Two supports hold a motorcycle frame's pivot in a fatigue rig. This is the upright plate of one support. Heights are from the top of its base plate, and sideways sizes from the pivot axis.
- The pivot axis is 305 mm high.
- A bearing block is lowered in from above by crane. Its tongue is 42 mm wide and round below, with a radius of 21 mm about the axis.
- The block's bar, 94 mm long, 20 mm high and 25 mm thick, seats 19 mm above the axis. M10 x 40 screws with 2 mm washers hold it at ±34 mm.
- The base plate is 250 mm long. Two ribs, 12 mm thick and 206 mm high, are welded behind at ±53 mm.
- Loads repeat: 4.4 kN down and 2.5 kN to and fro along the base, singly or together.
- 24 a year, indoors.

The bar must carry the downward load. Friction under it carries the to-and-fro load: two M10 screws of class 8.8, tightened to 25 kN each, hold 5 kN at a coefficient of 0.1, twice the 2.5 kN. The notch places the block and catches it if the screws work loose, so both faces have to be accurate. The plate is laser-cut oversize from 25 mm S235, which matches the block's thickness and welds well. Its top edge and notch are then milled in one path. Two 6.6 mm holes hold it on the mill, and the ribs cover them later.

The top edge is 324 mm high. The notch is 42.2 mm wide, for 0.2 mm of play, and its floor stays 1.1 mm below the tongue so that only the bar seats. Chamfers of 4 mm guide the hanging block in.

The plate widens from 110 mm at the top to 240 mm at the foot. Beside the notch 38 mm of width remains, where 2.5 kN gives under 10 MPa if the block does slip. The M10 threads are 24 mm deep, for 18 mm of screw.

The model, in CadQuery:

```python
"""Pivot upright, drawn lying down: y is the height above the base plate, and the ribs go on the face at z = 25."""

import cadquery as cq

PITCH = {3: 0.5, 4: 0.7, 5: 0.8, 6: 1, 8: 1.25, 10: 1.5, 12: 1.75, 16: 2}
CLEAR = {3: 3.4, 4: 4.5, 5: 5.5, 6: 6.6, 8: 9, 10: 11, 12: 13.5, 16: 17.5}


def grid(xs, ys):
    return [(x, y) for x in xs for y in ys]


def both(v):
    return (-v, v)


BED_Z = 700
BASE_T = 30
PIVOT_Z = 1035
PIVOT_BASE, PIVOT_TOP_W, PIVOT_T, PIVOT_SKIRT = (250, 270), 110, 25, 28
TONGUE_W, TONGUE_PLAY, NOTCH_SINK, NOTCH_FLOOR, NOTCH_LEAD = 42, 0.2, 19, 1, 4
PIVOT_AXIS = PIVOT_Z - BED_Z - BASE_T
NOTCH_W, NOTCH_Y, PIVOT_H = TONGUE_W + TONGUE_PLAY, PIVOT_AXIS - NOTCH_FLOOR, PIVOT_AXIS + NOTCH_SINK
RIB_H = 206
RIB_X = 53
HOLD_DOWN = grid(both(RIB_X), [RIB_H - 40])  # holes that hold the upright on the mill
CLAMP_SCREWS = both(34)
CLAMP_TAP = 24


def tapped(body, plane, points, d, depth):
    """Blind threads, drilled three pitches deeper; the plane's normal points into the piece."""
    pitch = PITCH[d]
    return (
        body.copyWorkplane(cq.Workplane(plane))
        .pushPoints(points)
        .circle(d / 2)
        .cutBlind(depth)
        .pushPoints(points)
        .circle((d - pitch) / 2)
        .cutBlind(depth + 3 * pitch)
    )


foot, top = PIVOT_BASE[0] / 2 - 5, PIVOT_TOP_W / 2

upright = (
    cq.Workplane("XY")
    .polyline([(-foot, 0), (foot, 0), (foot, PIVOT_SKIRT), (top, PIVOT_H), (-top, PIVOT_H), (-foot, PIVOT_SKIRT)])
    .close()
    .extrude(PIVOT_T)
    .pushPoints([(0, NOTCH_Y + NOTCH_W / 2)])
    .slot2D(2 * NOTCH_W, NOTCH_W, 90)
    .cutThruAll()
)
upright = upright.edges("|Z").edges(">Y").sort(lambda e: e.Center().x)[1:3].chamfer(NOTCH_LEAD)
upright = (
    upright.copyWorkplane(cq.Workplane("XY", origin=(0, 0, PIVOT_T)))
    .pushPoints(HOLD_DOWN)
    .hole(CLEAR[6])
)
upright = tapped(upright, cq.Plane.named("XZ", (0, PIVOT_H, PIVOT_T / 2)), grid(CLAMP_SCREWS, [0]), 10, CLAMP_TAP)

result = upright
```
